- Keeps an oil duct open between the two coils on a transformer limb.
- Inner neighbour: low-voltage coil, 169 mm outside diameter. Outer neighbour: paper tube of the high-voltage coil, 186 mm bore. Both are 340 mm high and share one axis.
- Six stand round each limb, 60° apart. Midway between them, 16 mm holes in the end rings let the oil through.
- It must insulate: 10 kV lies across the coils.
- Surroundings: mineral oil up to about 105 °C; the parts are dried before filling.
- The outer tube is pushed on over them lengthwise.
- 5,400 a year.

With 5,400 a year, the piece should need nothing but saw cuts. It is a plain strip of laminated pressboard, which soaks up oil and insulates with it, sawn from planed stock to 340 mm, the full height of the coils.

The radial gap is (186 − 169) / 2 = 8.5 mm. The strip is flat and 8.0 mm thick, which puts its outer corners √(92.5² + 4²) = 92.59 mm from the axis. The tube, 93 mm in radius, clears them by 0.4 mm. A strip of 8.4 mm would fill the gap better, but its corners would lie √(92.9² + 4²) = 92.99 mm from the axis, with only 0.01 mm to spare. Planed pressboard and a wound coil vary by more than that, so the tube could jam on its way. Presspaper glued to the strips takes up whatever play a coil leaves, and centres the tube.

The width is a compromise between support and cooling. At 8 mm, six strips cover 48 mm of a mean circumference of 558 mm, so over 90% of the duct stays open. The strip is also about as wide as it is thick, so it stands without tipping while it is glued. The oil holes lie well clear of it.

The model, in build123d:

```python
"""Duct batten."""

from build123d import *

WINDOW_H = 380
COIL_RING_T = 20
COIL_H = WINDOW_H - 2 * COIL_RING_T
LV_COIL_D = (135, 169)
HV_TUBE_BORE = 186


def both(half):
    return -half, half


def block(x, y, z, mode=Mode.ADD):
    with Locations((min(x), min(y), min(z))):
        Box(abs(x[1] - x[0]), abs(y[1] - y[0]), abs(z[1] - z[0]), align=Align.MIN, mode=mode)


with BuildPart() as part:  # thinner than the gap, so that its flat face's corners clear the round tube
    block((0, (HV_TUBE_BORE - LV_COIL_D[1]) / 2 - 0.5), both(4), (0, COIL_H))

result = part.part
```
